A cover hides the axle screw in each wheel of a home robot and forms most of the wheel's visible face. It goes on by hand without tools, stays on in use and in a child's hands, and comes off for service with a suction cup, without a mark.

Datum: the outer face of the hub's web, on the wheel's axis. The recess is 81.4 mm across, with a lip 1.8 mm high. Four slots at 90° pass through the web, each 8.4 mm wide and reaching from a radius of 27.9 to 30.1 mm. Behind each slot stands a wall with its inner face at 30.2 mm; its free edge lies 8.6 mm under the datum. The screw head stays 0.9 mm below the datum.

It is used indoors. Make 40,000 a year, two for each robot.

The face must be clean and the grip hidden, so I mould a gloss ABS disc with snap hooks on its back. The disc is 81 mm across, which leaves 0.2 mm all round, and 2 mm thick with a 0.5 mm rounded edge.

Four hooks, 10.6 mm long and about 1 mm thick, pass through the slots. Each barb reaches a radius of 30.6 mm, so it bends by 0.5 mm on the way in. The strain is 1.5 × 1.15 × 0.5 / 9² = 1.1%, which ABS takes repeatedly. Once past the wall's edge the hook stands straight again, without load.

The barb holds by a 45° ramp instead of a square step, so a firm pull from a suction cup releases it. The hooks are 7.8 mm wide at the tip, so they find the 8.4 mm slots easily. Slides in the mould free the barbs, and the face needs no windows.

The model, in CadQuery:

```python
"""Wheel cap."""

import math
import cadquery as cq

DRAFT = 0.6
WHEEL_W, CAP_D, CAP_T = 13, 81, 2
HOOKS, HOOK_R, HOOK_W, HOOK_T, HOOK_GAP, HOOK_BARB, HOOK_CATCH, HOOK_TIP = 4, 30, 8, 1, 0.2, 0.4, 2.4, 0.4


def slope(length, degrees=DRAFT):
    return length * math.tan(math.radians(degrees))


def rib(tip, width, across, length, draft=DRAFT):
    """A drafted rib or pocket, width along x, that widens from its tip."""
    return (
        cq.Workplane("XY", origin=tip)
        .rect(width, across)
        .workplane(offset=length)
        .rect(width + 2 * slope(length, draft), across + 2 * slope(length, draft))
        .loft(ruled=True)
    )


WEB_TOP = WHEEL_W - CAP_T


def cap_hook():
    """Hangs from the cap's back, with its barb toward +x. The barb holds by a ramp of 45 degrees, so that a suction cup pulls the cap off."""
    inner, crest, catch, tip = HOOK_R - HOOK_T, HOOK_R + HOOK_GAP + HOOK_BARB, HOOK_CATCH - WEB_TOP, HOOK_TIP - WEB_TOP
    return (
        cq.Workplane("XZ")
        .polyline([
            (inner - 0.15, 0),
            (inner, tip),
            (HOOK_R - HOOK_GAP, tip),
            (crest, catch - HOOK_BARB - 0.15),
            (crest, catch - HOOK_BARB),
            (HOOK_R, catch + HOOK_GAP),
            (HOOK_R, 0),
        ])
        .close()
        .extrude(HOOK_W, both=True)
        .intersect(rib((HOOK_R, 0, tip), 4 * HOOK_T, HOOK_W - 0.2, -tip))
    )


cap = cq.Workplane("XY").circle(CAP_D / 2).extrude(CAP_T).faces(">Z").edges().fillet(0.5)
hook = cap_hook()
for i in range(HOOKS):
    cap = cap.union(hook.rotate((0, 0, 0), (0, 0, 1), i * 360 / HOOKS))

result = cap
```
